We need the corner piece between a robot's elbow joint and its forearm. Take as datum the point where the elbow axis z crosses the forearm axis x.

The elbow's seam lies at z −62.3, facing −z, under a Ø115 skin. The forearm's lies at x 66, facing +x, under Ø96. Each partner brings a ring of 16 V teeth, 1.4 mm high with 30° flanks and 1.6 mm tips. One tip is 3.6 mm wide, toward +x at the elbow and +z at the forearm. A 2 mm pin stands 3.5 mm proud, 56° from the wide one toward −y, at radius 41.25 and 31.75.

Clamps with 30° wedges, bores Ø87 and Ø68, grip rims of Ø92 and Ø73; each needs 6 mm beside the seam. Supply wires pass inside and must be tied near x 46, z −8. The elbow gives 150 N m at most; forced against its locked brake, it passes on up to 264 N m before the brake slips. Yearly need: 3,000.

The wires need a smooth hollow corner that also narrows from 115 to 96 mm. Steel cores cannot be drawn out of such a curve, so the bend is cast in A356 in a gravity die round a sand core. That suits 3,000 a year.

Round sections fan out from one shoulder to the other, with a 4 mm wall. The neck under the forearm's clamp is 67 mm outside and 57 inside, which leaves the wires ample room: 264 N m over 14,060 mm³ gives 19 MPa. The clamp sets the neck's outside, but its 5 mm wall must also hold the edge of the shoulder it stands on.

The flat 6 mm shoulder round that neck spans 10.5 mm from radius 33.5 to the skin's inside at 44. There 264 N m give up to 264,000 / (π × 33.5²) = 75 N per mm of the neck's edge. With both edges held, that bends the shoulder with 75 × 10.5 / 2 = 393 N mm per mm, or 6 × 393 / 6² = 66 MPa; at 4 mm it would be 147, and 84 under the elbow's own 150 N m. The neck holds the shoulder's inner edge against the same moment: 6 × 393 / 5² = 94 MPa, on top of its 19. A 3 mm wall would get 262, on top of 29. The 4 mm skin holds the outer edge, where the longer circle leaves 393 × 33.5 / 44 = 299 N mm per mm: 6 × 299 / 4² = 112 MPa, on top of 10.

A356 yields at about 90 MPa as cast, too little for neck and skin, so the casting is hardened to T6, which yields at about 180 MPa.

At the other end the elbow's torque twists the shoulder instead of bending it, with 264,000 / (2 × π × 43² × 4) = 6 MPa, so 4 mm is enough there. The neck has the same 5 mm wall, and is 76 mm inside.

Both flanges are turned, and their 16 pockets milled, since they fix the forearm's angle to the elbow. That is done after hardening, because quenching can warp the casting. A notch for the 2 mm pin lets each seam close one way only. A 6 mm bar is cast across the inside, with a horn that stands out 11 mm and ends in a wider head, so a cable tie cannot slip off.

The part in build123d (millimetres):

```python
"""Elbow bend."""

from functools import cache
from math import cos, radians, sin, tan
from build123d import *

SHOULDER_OFFSET = 137.8  # axis 1 to the upper tube
ELBOW_OFFSET = 131.2  # upper tube back to the forearm tube
DRAFT = 1  # degrees; not used on this part
LARGE_R = 57.5  # skin of the elbow joint
SEAM = SHOULDER_OFFSET / 2  # a large housing's middle to the seams at its output and port
BAND_W = 12
FOREARM_SEAM, FOREARM_SEAM_R = 66, 48
FLANGE_IN = 11.5
NECK_IN = 14.5
BORE_IN = 19.5  # leaves the necks a 5 mm wall
WEDGE, FLANGE_TIP = 30, 2.6
TEETH, TOOTH_H, TOOTH_TOP, INDEX_TOP, LAND_GAP = 16, 1.4, 1.6, 3.6, 0.2
INDEX_ANGLE = 2.5 * 360 / TEETH
NOTCH_W = 3
NOTCH_IN = 16.5
NOTCH_DEPTH = 3.9
BEND_SEAM = ELBOW_OFFSET - SEAM
BEND_WALL = 4  # A356, hardened to T6 before the flanges are machined
BEND_SHOULDERS = 4, 6  # at the elbow and at the forearm, where the elbow's torque bends it
TIE_BAR_X, TIE_BAR_Z, TIE_BAR_D, HORN_D, HORN_L = 39, -12, 6, 4.5, 14  # a bar cast across the bend, with a horn to tie the wires to
UNDER = (Align.CENTER, Align.CENTER, Align.MAX)
PORT = Plane(origin=(0, 0, 0), x_dir=(0, 0, 1), z_dir=(1, 0, 0))  # a housing's port, looking out


def section(rows):
    """A half section about z through rows (r, z); a third size chamfers that corner, or rounds it if negative."""
    with BuildSketch(Plane.XZ) as sketch:
        Polygon(*[row[:2] for row in rows], align=None)
        for r, z, size in (row for row in rows if len(row) == 3):
            corner = sketch.vertices().sort_by_distance((r, z))[0]
            chamfer(corner, size) if size > 0 else fillet(corner, -size)
    return sketch.sketch


def turned(rows):
    with BuildPart() as part:
        revolve(section(rows), Axis.Z)
    return part.part


def polar(r, angle, z=0):
    return r * cos(radians(angle)), r * sin(radians(angle)), z


def slope(length, angle=DRAFT):
    return length * tan(radians(angle))


def wedge_rows(r, z, way):
    """One flange of a clamped seam at z, from its tip to the neck's end; way is the side that it lies on."""
    return [(r - FLANGE_IN, z + way * FLANGE_TIP), (r - NECK_IN, z + way * (FLANGE_TIP + slope(NECK_IN - FLANGE_IN, WEDGE))), (r - NECK_IN, z + way * BAND_W / 2)]


def tooth_half(top, z):
    """Half the width of a tooth at z; the seam is z = 0 and the tooth points down."""
    return top / 2 + (z + TOOTH_H) / tan(radians(WEDGE))


@cache
def seam_teeth(r, depth):
    """The ring of V teeth below a seam; the one on +x is wider."""
    with BuildPart() as teeth:
        for k in range(TEETH):
            low, high = (tooth_half(TOOTH_TOP if k else INDEX_TOP, z) for z in (-depth, LAND_GAP))
            with BuildSketch(Plane(Rot(0, 0, k * 360 / TEETH) * Plane.YZ.offset(r - BORE_IN - 1).location)):
                Polygon((-low, -depth), (low, -depth), (high, LAND_GAP), (-high, LAND_GAP), align=None)
            extrude(amount=BORE_IN - FLANGE_IN + 2)
    return teeth.part


def pockets(r):
    """Those of the teeth, and the index pin's notch, which is open to the bore."""
    with BuildPart() as room:
        add(seam_teeth(r, TOOTH_H + LAND_GAP))
        with BuildSketch(Plane(Rot(0, 0, INDEX_ANGLE) * Pos(r - NOTCH_IN - 2, 0, 0))):
            SlotCenterToCenter(4, NOTCH_W)
        extrude(amount=-NOTCH_DEPTH)
    return room.part


def neck_rows(r, z):
    """The pocketed flange of a clamped seam at z, which stands on a shoulder below it."""
    return [(r - BORE_IN, z - BAND_W / 2), *wedge_rows(r, z, -1)[::-1], (r - FLANGE_IN, z - LAND_GAP / 2), (r - BORE_IN, z - LAND_GAP / 2)]


BEND_ENDS = ((Plane((0, 0, -BEND_SEAM), (1, 0, 0), (0, 0, -1)), LARGE_R), (PORT.offset(FOREARM_SEAM), FOREARM_SEAM_R))  # its seams, looking out


@cache
def bend_body(wall):
    """The bend's skin, or so far inside it: round sections that fan out from the elbow's shoulder to the forearm's."""
    x, z = FOREARM_SEAM - BAND_W / 2, BAND_W / 2 - BEND_SEAM
    with BuildPart() as body:
        for angle in range(0, 91, 10):
            c, s, _ = polar(1, angle)
            inner = Vector(x - (x - LARGE_R) * c, 0, z + (-z - FOREARM_SEAM_R) * s)
            outer = Vector(x - (x + LARGE_R) * c, 0, z + (-z + FOREARM_SEAM_R) * s)
            across = inner - outer
            with BuildSketch(Plane((inner + outer) / 2, across, across.cross(Vector(0, 1, 0)))):
                Circle(across.length / 2 - wall)
        loft()
    return body.part


@cache
def bend_room():
    with BuildPart() as room:
        add(bend_body(BEND_WALL))
        for (end, _), shoulder in zip(BEND_ENDS, BEND_SHOULDERS):
            split(bisect_by=end.offset(-BAND_W / 2 - shoulder), keep=Keep.BOTTOM)
        with Locations((TIE_BAR_X, 0, TIE_BAR_Z)):
            Cylinder(TIE_BAR_D / 2, 2 * LARGE_R, rotation=(90, 0, 0), mode=Mode.SUBTRACT)
            horn = [(0, 0), (HORN_D / 2, 0), (HORN_D / 2, HORN_L - 4), (TIE_BAR_D / 2, HORN_L, -1), (0, HORN_L)]
            add(turned(horn), rotation=(0, 90, 0), mode=Mode.SUBTRACT)
    return room.part


with BuildPart() as bend:
    add(bend_body(0))
    add(bend_room(), mode=Mode.SUBTRACT)
    for end, r in BEND_ENDS:
        with Locations(end):
            Cylinder(r - BORE_IN, BAND_W + 0.5, align=UNDER, mode=Mode.SUBTRACT)  # into the hollow, but short of the horn
            add(turned(neck_rows(r, 0)))
            add(pockets(r), mode=Mode.SUBTRACT)

result = bend.part
```
